A 0.7 kg camera head hangs under a drone and has to come off by hand. Design the piece that joins its rubber dampers to the aircraft. Datum: the pan axis, front at −y.
- Four studs stand on the belly at (±45, ±45). Each has an 8 mm head under a neck 4.8 mm in diameter and 3.4 mm long. Above the neck a collar, 9 mm in diameter and 3 mm high, stands against the belly and leaves room for screw heads. The head is to be lifted on and then slid rearward.
- The belly has a 3.4 mm dimple at (0, −68), for the tip of an M3 thumb screw that stops the slide.
- Four dampers hang below at (±32, ±32), with M3 screws from above.
- A slip ring, 24 mm across its flange, lies on the axis below; its cables and screws must be reached from above.
- Hardest landing 12.7 g, or 87 N in all.
- Rain and sea air. 120 units a year.

Studs and dampers lie on the same diagonals, so the shoe is a flat X with a ring in the middle, laser-cut from 6061 and anodised. A 3 mm plate fits the 3.4 mm necks with 0.4 mm of play.

Each keyhole has an 8.8 mm entry 8 mm behind a 5.1 mm slot. The head passes easily and then overlaps the slot by about 1.5 mm a side. The ends round the keyholes are 18 mm wide, the spokes 16 mm.

Each stud carries 22 N, 18 mm beyond its damper. That is 400 N mm on a spoke weakened by the 3.4 mm screw hole: 400 / 18.9 = 21 MPa.

A 14 mm tongue reaches forward to the dimple and is tapped M3 for the thumb screw. With its tip in the dimple the shoe can't slide back to the entries. The hub is 52 mm across, with a 28 mm eye for cables and slip ring.

CAD program (FreeCAD, mm):

```python
"""Gimbal shoe."""

import FreeCAD as App
import Part
from FreeCAD import Vector


def corners_of(x, y):
    return [(x, y), (-x, y), (-x, -y), (x, -y)]


PLATE = 3
CLEAR_M3 = 3.4
MOUNT_SQUARE = 90
MOUNT_AT = corners_of(MOUNT_SQUARE / 2, MOUNT_SQUARE / 2)
LOCK_AT = (0, -68)
KEYHOLE_D, KEYHOLE_W, KEYHOLE_L, SPOKE_W, TONGUE_W, SHOE_HUB, SHOE_EYE = 8.8, 5.1, 8, 16, 14, 52, 28
DAMPERS = corners_of(32, 32)


def disc(diameter, x, y):
    """A round of the plate's thickness, with its seam towards -y."""
    centre = Vector(x, y, 0)
    return Part.makeCylinder(diameter / 2, PLATE, centre).rotated(centre, Vector(0, 0, 1), -90)


def slot(start, end, width):
    """A round-ended bar of the plate's thickness between two centres."""
    a, b = Vector(*start, 0), Vector(*end, 0)
    tip = (b - a).normalize() * (width / 2)
    side = Vector(-tip.y, tip.x, 0)
    outline = Part.Wire([
        Part.LineSegment(a - side, b - side).toShape(),
        Part.Arc(b - side, b + tip, b + side).toShape(),
        Part.LineSegment(b + side, a + side).toShape(),
        Part.Arc(a + side, a - tip, a - side).toShape(),
    ])
    return Part.Face(outline).extrude(Vector(0, 0, PLATE))


shoe = disc(SHOE_HUB, 0, 0).multiFuse(
    [slot(MOUNT_AT[0], MOUNT_AT[2], SPOKE_W),
     slot(MOUNT_AT[1], MOUNT_AT[3], SPOKE_W),
     slot((0, 0), LOCK_AT, TONGUE_W)]
    + [slot((x, y), (x, y + KEYHOLE_L), SPOKE_W + 2) for x, y in MOUNT_AT]
).removeSplitter()

for x, y in MOUNT_AT:
    shoe = shoe.cut(slot((x, y), (x, y + KEYHOLE_L), KEYHOLE_W))
for diameter, places in (KEYHOLE_D, [(x, y + KEYHOLE_L) for x, y in MOUNT_AT]), (SHOE_EYE, [(0, 0)]), (CLEAR_M3, DAMPERS), (3, [LOCK_AT]):
    for x, y in places:
        shoe = shoe.cut(disc(diameter, x, y))

result = shoe.removeSplitter()
Part.show(result)
```
